On top of a robot's forearm, one bracket carries the front end of a hose retractor and gathers the hoses and cables that arrive there.

Datum: x forward, y left, on the forearm's machined pad, in mm.
- Pad: y = 13 to 97, x = ±25; two M10 threads at (0, 33) and (0, 77).
- Retractor posts, 20 mm across, stand at (0, −81) and (0, −18), screwed from below with M8.
- On top, each with two M8 screws: coupling block at (110, 30), 100 apart along y; cable clamp at (100, 220), 74 apart along y; hose clamp at (85, −168), 132 apart, turned −19°; line clamp at (211, −136), 132 apart, turned 45°.
- Underneath: cable clamp at (155, −200), 74 apart along y.
- Pull at the hose clamp: 300 N, any way.
- Clamps are changed from one side only.
- Splashing water. 400 a year.

All the seats lie in one plane, on top or underneath, so a single flat plate carries them. Laser cutting makes its irregular outline as cheaply as a rectangle.

The outline follows the feet of the clamps: one arm to the left for the cable clamp at y = 220, and a broad lobe for the three clamps on the right. Material between them is left away.

The plate is 10 mm thick, for two reasons. M8 clamp screws get 10 mm of thread in it, so no nuts are needed and one side is enough. And 300 N at the hose clamp, 181 mm from the pad's edge, gives 54 Nm; if only the 49 mm of plate that rest on the pad carry it, that is about 66 MPa.

The two 11 mm holes for the pad are cut with the outline. The 9 mm post holes and the threads are drilled and tapped in a jig afterwards. S235 is ample, and powder coating, masked at the threads, keeps off rust.

The model, in build123d:

```python
"""Front foot."""

import math
from collections import namedtuple
from functools import cache
from build123d import *

LEAD_IN = 0.5
BACK_CUT = 12  # width of the cut behind a flange
SEAL_LEAD = 1.2
PITCH = {3: 0.5, 4: 0.7, 5: 0.8, 6: 1, 8: 1.25, 10: 1.5, 12: 1.75, 16: 2, 20: 2.5}
CLEAR = {3: 3.4, 4: 4.5, 5: 5.5, 6: 6.6, 8: 9, 10: 11, 12: 13.5, 16: 17.5, 20: 22}
Holder = namedtuple("Holder", "bore outside width height screws foot")
CABLE_HOLDER = Holder(34, 54, 30, 34, 74, 10)
HOSE_HOLDER = Holder(77, 114, 42, 58, 132, 10)
LINE_HOLDER = HOSE_HOLDER._replace(bore=18)  # its insert grips the lines where they have left the hose
BRACKET_THICK = 10
POST_Y = (-81, -18)
FOOT_PAD_Y, FAR_HOLDERS = 55, [(0, 220), (100, 220)]  # on the rear foot and the front foot


def on_x(x, way=1, y=0, z=0):
    return Plane((x, y, z), (0, 1, 0), (way, 0, 0))


def on_z(z, way=1, x=0, y=0):
    return Plane((x, y, z), (1, 0, 0), (0, 0, way))


def polar(radius, degrees):
    return radius * math.cos(math.radians(degrees)), radius * math.sin(math.radians(degrees))


def grid(long, wide, u=0, v=0):
    return [(u + a * long / 2, v + b * wide / 2) for a, b in ((-1, -1), (1, -1), (1, 1), (-1, 1))]


def oblong(long, wide, radius=0, u=0, v=0):
    return [(*corner, radius) for corner in grid(long, wide, u, v)]


def strokes(corners):
    """The lines (start, end) and arcs (start, middle, end) of a closed outline."""
    bends = []
    for before, here, after in zip(corners[-1:] + corners[:-1], corners, corners[1:] + corners[:1]):
        spot, radius = Vector(*here[:2]), here[2] if len(here) > 2 else 0
        back, on = (Vector(*before[:2]) - spot).normalized(), (Vector(*after[:2]) - spot).normalized()
        if radius:
            half = math.acos(back.dot(on)) / 2
            leg = radius / math.tan(half)
            bends.append((spot + back * leg, spot + (back + on).normalized() * (radius / math.sin(half) - radius), spot + on * leg))
        else:
            bends.append((spot,))
    out = []
    for bend, following in zip(bends, bends[1:] + bends[:1]):
        out += [bend] * (len(bend) == 3) + [(bend[-1], following[0])] * ((bend[-1] - following[0]).length > 1e-6)
    return out


def outline(corners, at=Plane.XY):
    edges = [(Edge.make_line if len(stroke) == 2 else Edge.make_three_point_arc)(*map(at.from_local_coords, stroke)) for stroke in strokes(corners)]
    return Face(Wire(edges))


def turned(profile, at=Plane.XY, mode=Mode.ADD):
    """Revolves a profile (radius, height) about the normal of at."""
    revolve(outline(profile, Plane(at.origin, at.x_dir, -at.y_dir)), Axis(at.origin, at.z_dir), mode=mode)


def ring(outside, inside, low, high, at=Plane.XY, mode=Mode.ADD):
    turned([(inside / 2, low), (outside / 2, low), (outside / 2, high), (inside / 2, high)], at, mode)


def prism(corners, low, high, at=Plane.XY, mode=Mode.ADD):
    extrude(outline(corners, at.offset(low)), high - low, dir=at.z_dir, mode=mode)


Feature = namedtuple("Feature", "kind name at spots size depth rough")


def drilled(name, at, spots, across, depth, point=140):
    return Feature("drill", name, at, spots, across, depth, point)


def tapped(name, at, spots, size, depth, pitch=None):
    return Feature("tap", name, at, spots, size, depth, size - (pitch or PITCH[size]))


def pilot_depth(kind, size, depth, rough):
    """How deep the drill goes ahead of a tap or reamer."""
    return depth + (3 * (size - rough) if kind == "tap" else 2)


def drill_point(across, angle=140):
    return across / 2 / math.tan(math.radians(angle / 2))


@cache
def cutter(kind, size, depth, rough):
    """What a feature takes away at one spot."""
    with BuildPart() as room:
        if kind == "pad":
            prism(oblong(*size), 0, depth + 2)
        elif kind in ("pocket", "gap"):
            prism(oblong(*size), -depth, 1)
        elif kind == "groove":
            for more, mode in ((rough, Mode.ADD), (-rough, Mode.SUBTRACT)):
                prism(oblong(size[0] + more, size[1] + more, size[2] + more / 2), -depth, 1, mode=mode)
        elif kind == "arc":
            radius, span = size
            with BuildSketch() as slot:
                SlotArc(Edge.make_three_point_arc(*(polar(radius, side * span / 2) for side in (-1, 0, 1))), rough)
            extrude(slot.sketch, depth, dir=(0, 0, -1))
        elif kind in ("face", "sink"):
            ring(size, 0, 0, depth + 2 * (kind == "face"))
        elif kind == "bore":
            turned([(0, -depth), (size / 2, -depth), (size / 2, -LEAD_IN), (size / 2 + LEAD_IN, 0), (0, 0)])
        elif kind == "spigot":
            turned([(size / 2, -depth), (rough / 2 + 1, -depth), (rough / 2 + 1, 0), (size / 2 - LEAD_IN, 0), (size / 2, -LEAD_IN)])
        elif kind == "lead":
            turned([(0, -depth), (size / 2, -depth), (size / 2 + SEAL_LEAD, 0), (0, 0)])
        elif kind == "back":
            ring(*(rough + 2, size) if rough > size else (size, 0), -depth - BACK_CUT, -depth)
        elif kind == "notch":
            prism([(0, -depth), (depth + 2, 2), (-depth - 2, 2)], -size / 2, size / 2, on_x(0))
            for end in (-size / 2, size / 2):
                revolve(outline([(0, -depth), (0, 2), (math.copysign(depth + 2, -end), 2)], on_x(end)), Axis((end, 0, 0), (0, 0, 1)), 180)
        elif kind == "drill":
            turned([(0, -depth - drill_point(size, rough)), (size / 2, -depth), (size / 2, 1), (0, 1)])
        else:
            core, deep = rough, pilot_depth(kind, size, depth, rough)
            turned([(0, -deep - drill_point(core)), (core / 2, -deep), (core / 2, -depth), (size / 2, -depth), (size / 2, 1), (0, 1)])
    return room.part.solid()


def machine(features):
    """Cuts the features into the piece that is being built."""
    rooms = [cutter(f.kind, f.size, f.depth, f.rough).moved(f.at.location * Pos(*spot)) for f in features for spot in f.spots]
    add(rooms, mode=Mode.SUBTRACT)


def holder_screws(holder):
    return [(0, -holder.screws / 2), (0, holder.screws / 2)]


FOOT_SCREWS = [(0, FOOT_PAD_Y - 22), (0, FOOT_PAD_Y + 22)]
ELBOW_HOLDERS = [Pos(x, y) * Rot(0, 0, turn) for x, y, turn in ((85, -168, -19), (211, -136, 45), (155, -200, 0))]  # on the front foot: the hose and its lines on top, the motor cables below
Slab = namedtuple("Slab", "outline thick holes windows features", defaults=[(), (), ()])


def slab(plate):
    with BuildSketch() as flat:
        add(outline(plate.outline))
        for across, spots in plate.holes:
            with Locations(*spots):
                Circle(across / 2, mode=Mode.SUBTRACT)
        for window in plate.windows:
            add(outline(window), mode=Mode.SUBTRACT)
    extrude(flat.sketch, plate.thick, dir=(0, 0, 1))
    if plate.features:
        machine(plate.features)


def shifted(spots, u, v):
    return [(a + u, b + v) for a, b in spots]


POST_HOLES = drilled("post screws", on_z(BRACKET_THICK), [(0, y) for y in POST_Y], CLEAR[8], BRACKET_THICK + 1)
COUPLER_AT = (110, 30)
COUPLER_SCREWS = [(0, -50), (0, 50)]
FRONT_FOOT = Slab([(-24, -95, 8), (60, -95, 20), (38, -246, 12), (150, -265, 20), (200, -265, 20), (288, -182, 14), (140, -40, 20), (140, 275, 8), (76, 275, 8), (60, 100, 20), (-24, 100, 8)],
                  BRACKET_THICK, [(CLEAR[10], FOOT_SCREWS)], features=[
    POST_HOLES, tapped("holder and coupler screws", on_z(BRACKET_THICK), shifted(COUPLER_SCREWS, *COUPLER_AT) + shifted(holder_screws(CABLE_HOLDER), *FAR_HOLDERS[1]) + [
        tuple((at * Pos(*spot)).position)[:2] for at, holder in zip(ELBOW_HOLDERS, (HOSE_HOLDER, LINE_HOLDER, CABLE_HOLDER)) for spot in holder_screws(holder)], 8, BRACKET_THICK + 3)])

with BuildPart() as piece:
    slab(FRONT_FOOT)

result = piece.part
```
